Design the carrier for the flight electronics of an inspection drone. It sits behind the battery and comes out as one unit with everything on it.

Positions in mm from the midpoint between the two front posts; x sideways, y aft:

- Four M3 posts at (±41, 0) and (±36, 88).
- Flight board above, on soft mounts: holes on a 55 square, centred at y 39.
- Computer with heat sink, hung below: holes 78 × 47, centred at y 49.
- Two radios above, each 32 × 48, centred at (±20, 119), with screws at y 90 and 148.
- The battery's rear face is at y −11. It lifts straight up past the carrier.
- Three leads go down at the rear edge, within 11 mm of the middle: the satellite receiver's, 3 mm thick, from the flight board, and the two radios' antenna leads, 2 mm thick.
- Two leads, up to 2.4 mm thick, run down to the computer within 11 mm of the middle: the flight board's at y 80 and one radio's at y 84.

The units weigh about 0.27 kg together. A hard landing gives 13 g, so about 35 N. The air inside is filtered, up to about 60 °C. All screws are driven from the units' side, with no loose nuts behind. 150 a year.

Everything bolts to one level, so a flat plate is enough. Laser-cut 6061-T6, 1.5 mm thick, needs no tool at 150 a year, and the hole pattern can follow a change of radio or computer.

The front edge lies 6 mm ahead of the front posts, which leaves the battery 5 mm on its way up. The plate is 96 mm wide in front, since the front posts are 82 mm apart, and narrows from the rear posts aft to the width the two radios need.

The posts get 3.4 mm clearance holes. All the units' holes are 4.2 mm, for clinched nuts and standoffs that stay in the plate, so each screw is driven from one side.

Four windows, one under the flight board, one behind it and one under each radio, take out about 18 g and leave less than 40 g. The window behind the flight board also passes the two leads to the computer. Its front edge is at y 78, only 1 mm from the flight board's lead, which is 2 mm thick and would chafe on the bare cut as the drone shakes. Rubber edging for 1.5 mm sheet must be added round the window's front end, clear of the radios. A notch 30 mm wide and 10 mm deep is cut in the rear edge for the three leads that go down there.

CAD program (FreeCAD, mm):

```python
"""Deck. Here y points forward, with the front posts at y = -123; z = 0 is the plate's underside."""

import math

import FreeCAD as App
import Part
from FreeCAD import Vector

M3_CLEAR = 3.4
CLINCH_HOLE = 4.2
DECK_CORNERS = [(48, -117, 6), (48, -205, 20), (38, -262, 20), (25, -277, 3), (15, -277, 3), (15, -267, 3)]
DECK_T = 1.5
DECK_POSTS = [(41, -123), (36, -211)]
RADIO, RADIO_AT = (32, 48, 11), (20, -242)
EAR = 5
FLIGHT_Y = -162
FLIGHT_HOLES = (55, 55)
COMPUTER_Y = -172
COMPUTER_HOLES = (78, 47)


def both(*points):
    """Each point on the left and on the right."""
    return [(side * x, *rest) for x, *rest in points for side in (-1, 1)]


def grid(size, x=0, y=0):
    return [(x + i * size[0] / 2, y + j * size[1] / 2) for j in (1, -1) for i in (-1, 1)]


def symmetric(corners):
    return corners + [(-x, y, r) for x, y, r in corners[::-1]]


def outline(corners):
    """A polygon with a radius of its own at each corner."""
    points = [Vector(x, y, 0) for x, y, r in corners]
    arcs = []
    for i, corner in enumerate(points):
        radius = corners[i][2]
        back = (points[i - 1] - corner).normalize()
        ahead = (points[(i + 1) % len(points)] - corner).normalize()
        half = back.getAngle(ahead) / 2
        reach = radius / math.tan(half)
        middle = corner + (back + ahead).normalize() * (radius / math.sin(half) - radius)
        arcs.append((corner + back * reach, middle, corner + ahead * reach))
    edges = []
    for i, arc in enumerate(arcs):
        edges.append(Part.LineSegment(arcs[i - 1][2], arc[0]).toShape())
        edges.append(Part.Arc(*arc).toShape())
    return Part.Face(Part.Wire(edges))


RADIO_HOLES = both(*[(RADIO_AT[0], RADIO_AT[1] + way * (RADIO[1] / 2 + EAR)) for way in (-1, 1)])


def plate(corners, thickness, holes, windows):
    """A flat plate. holes: diameter and places; windows: x, y, width, length and radius."""
    up = Vector(0, 0, thickness)
    cutters = []
    for diameter, places in holes:
        for x, y in places:
            cutters.append(Part.makeCylinder(diameter / 2, thickness, Vector(x, y, 0)))
    for x, y, width, length, radius in windows:
        window = [(x + i * width / 2, y + j * length / 2, radius) for i, j in ((-1, -1), (1, -1), (1, 1), (-1, 1))]
        cutters.append(outline(window).extrude(up))
    return outline(symmetric(corners)).extrude(up).cut(cutters)


holes = [(M3_CLEAR, both(*DECK_POSTS)), (CLINCH_HOLE, RADIO_HOLES + grid(COMPUTER_HOLES, 0, COMPUTER_Y) + grid(FLIGHT_HOLES, 0, FLIGHT_Y))]
windows = [(0, FLIGHT_Y, 42, 62, 8), (0, -210, 24, 18, 5), *both((*RADIO_AT, 22, 34, 6))]

result = plate(DECK_CORNERS, DECK_T, holes, windows)
Part.show(result)
```
